Each motor lead of an underwater vehicle enters the dry hull through one of these fittings, 160 a year. The hull's end cap is 10 mm thick there, with a 10.2 mm hole, a 13.8 mm counterbore outside for a 10 × 1.5 O-ring, and a 5 mm thick M10 nut inside; the nearest other fitting is 29.9 mm away, centre to centre. The lead has a 6.8 mm jacket over three 2.4 mm cores, and must be sealed against 0.3 MPa so that a nicked jacket or core lets no water through.

Water can creep inside a jacket, so the jacket must end in the fitting and each core be sealed by itself. I cast them in epoxy, in a body turned from 6061-T6 hexagon bar and anodised.

The cup is 10.5 across and 21 deep, which leaves 1.85 mm of epoxy round the jacket. With the jacket ending 10 mm down, 11 mm of cup is left to spread and bare the cores. Each is bared for 3 mm and its strands are soldered solid before the epoxy is poured; epoxy alone doesn't surely fill the gaps between strands, and water from a nicked core would creep along them into the hull. The cores go on through a 6.2 bore, too small for the jacket but wide enough for three cores with epoxy between them.

The step between cup and bore carries the pressure on the plug: 0.3 × 87 mm² = 26 N on 56 mm², under 0.5 MPa.

A 15.875 hexagon, 7 high, covers the O-ring's counterbore and takes a spanner. The M10 shank is 20 long, enough for cap and nut with 5 to spare.

The part in OpenSCAD (millimetres):

```openscad
// Penetrator.

$fn = 96;

thread = 10;
hexagon = 15.875;  // across flats
hexagon_h = 7;
body = 14;
length = 24;
cable = 6.2;
cup = 10.5;
cup_depth = 21;
SHANK_L = 20;
eps = 0.01;

// A bulkhead fitting: its hexagon bears on the cap at z = 0, and the cable is potted in its cup and shank.
module fitting() {
    difference() {
        union() {
            cylinder(h = hexagon_h, r = hexagon / 2 / cos(30), $fn = 6);
            rotate_extrude()
                polygon([
                    [0, -SHANK_L], [thread / 2 - 1, -SHANK_L], [thread / 2, 1 - SHANK_L],
                    [thread / 2, 1], [body / 2, 1],
                    [body / 2, length - 1], [body / 2 - 1, length], [0, length]
                ]);
        }
        translate([0, 0, -SHANK_L - eps])
            cylinder(h = SHANK_L + length + 2 * eps, d = cable);
        translate([0, 0, length - cup_depth])
            cylinder(h = cup_depth + eps, d = cup);
    }
}

fitting();
```
